This arm carries the right gearmotor and wheel of an indoor robot and lets the wheel follow the floor. All sizes are from its hinge axis.

- Hinge: 10 mm pin in two flanged bushes (12 mm outside, 7 long, flange 1 mm), between ears 47 mm apart.
- Wheel axle: 103 mm behind, 35 above.
- Motor: 80 mm square flange, 34 mm pilot, four M6 on a 66 mm square, 135 mm long, 2.75 kg. Its face is 19.25 mm outboard of the hinge's middle and its body points inward. The tyre, 180 x 36 mm, starts 10 mm outboard of that face.
- Spring: 20 mm outside, 37.5 long as fitted, pressing down from 22.5 above. It stands round a fixed upright 10 mm screw, 41 mm behind.
- Travel: 10 mm down, 3 up, stopped by a plate 25 below and a deck 80 above.
- Load: up to 440 N on the wheel if the robot tips.
- 100 a year.

The hinge wants two walls and the motor only one, because its body fills the inside. One piece of 3 mm S235, laser-cut and bent, does both: a channel 44.5 mm wide round hinge and spring, whose outer wall runs on as the motor plate. Floor and inner wall end 4 mm ahead of the motor's flange.

The two 12 mm bush seats are reamed in line after bending. The spring stands on the floor, 15 mm below the hinge. The floor shifts by up to 2 mm as the arm swings, so the screw passes through a slot of 13.5 x 11 mm.

The tail's lower and upper corners are the stops. They meet plate and deck after 10 mm of drop and just under 3 mm of rise.

A tipped robot twists the single wall: 440 N × 26.5 mm plus the motor's 1.8 N m is 13.5 N m. On a strip of 87 x 3 mm that is about 52 MPa of shear.

CAD program (CadQuery, mm):

```python
"""Right swing arm, where it sits in the robot: the origin is on the floor in the robot's middle, -Y is the front and +Z is up.
The hinge axis runs along X at y = -115, z = 55, and the hinge's middle is at x = -142.75."""

import cadquery as cq

FAR = 200
SKIRT_BOTTOM = 35
PLATE_T, SHEET_T = 5, 3
AXLE_Y = -12
WHEEL_D = 180
BASE_BOTTOM = SKIRT_BOTTOM - PLATE_T
MOTOR_FACE = 162
MOTOR_SQUARE = 80
MOTOR_BOLTS = 66
MOTOR_PILOT = 34
PIVOT_Y = AXLE_Y - 103
PIVOT_Z = 55
PIVOT_D = 10
PIVOT_EAR = 15
BUSH_D = 12
SWING_W, SWING_FLOOR, SWING_FLOOR_END = 44.5, 40, AXLE_Y - 44
SWING_X = MOTOR_FACE + SHEET_T - SWING_W / 2
SWING_TAIL = AXLE_Y + MOTOR_SQUARE / 2 + 1
SWING_EDGES = (BASE_BOTTOM + 14, (WHEEL_D + MOTOR_SQUARE) / 2 + 1)
SPRING_Y = PIVOT_Y + 41


def trough(width, bottom, radius):
    """A bar along the arm with its two lower edges rounded."""
    top = SWING_EDGES[1]
    return (
        cq.Workplane("XZ", origin=(-SWING_X, SWING_TAIL, (bottom + top) / 2))
        .rect(width, top - bottom)
        .extrude(SWING_TAIL - PIVOT_Y + PIVOT_EAR)
        .edges("|Y and <Z")
        .fillet(radius)
    )


def make_right_swing_arm():
    """A channel round the pivot and under the spring, whose outer web runs on to carry the motor; its tail stops on drive plate and deck."""
    nose, (low, high) = PIVOT_Y - PIVOT_EAR, SWING_EDGES

    # bent with an inside radius of one thickness
    arm = trough(SWING_W, SWING_FLOOR - SHEET_T, 2 * SHEET_T).cut(
        trough(SWING_W - 2 * SHEET_T, SWING_FLOOR, SHEET_T)
    )

    side = [
        (nose, 0),
        (SWING_FLOOR_END, 0),
        (SWING_FLOOR_END, low),
        (SWING_TAIL, low),
        (SWING_TAIL, high),
        (SWING_FLOOR_END, high),
        (nose, PIVOT_Z + 10),
    ]
    slope = (-FAR / 2, (nose + SWING_FLOOR_END) / 2, (PIVOT_Z + 10 + high) / 2)
    outline = (
        cq.Workplane("YZ")
        .polyline(side)
        .close()
        .extrude(-FAR)
        .faces(cq.selectors.NearestToPointSelector(slope))
        .edges("|X")
        .fillet(10)
    )
    arm = arm.intersect(outline)

    # the inner web is low and ends with the floor
    above_ear = cq.Workplane("XY", origin=(-SWING_X, -FAR, PIVOT_Z + PIVOT_EAR)).box(
        SWING_X, 2 * FAR, FAR, centered=False
    )
    behind_floor = cq.Workplane("XY", origin=(-SWING_X, SWING_FLOOR_END, 0)).box(
        SWING_X, FAR, FAR, centered=False
    )
    arm = arm.cut(above_ear).cut(behind_floor)

    bushes = cq.Workplane("YZ", origin=(0, PIVOT_Y, PIVOT_Z)).circle(BUSH_D / 2).extrude(-FAR)
    web = cq.Workplane("YZ", origin=(0, AXLE_Y, WHEEL_D / 2))
    pilot = web.circle((MOTOR_PILOT + 0.3) / 2).extrude(-FAR)
    bolts = web.rarray(MOTOR_BOLTS, MOTOR_BOLTS, 2, 2).circle(6.6 / 2).extrude(-FAR)
    spring_slot = (
        cq.Workplane("XY", origin=(-SWING_X, SPRING_Y + 0.7, SWING_FLOOR))
        .slot2D(PIVOT_D + 3.5, PIVOT_D + 1, 90)
        .extrude(-SHEET_T)
    )
    return arm.cut(bushes).cut(pilot).cut(bolts).cut(spring_slot)


result = make_right_swing_arm()
```
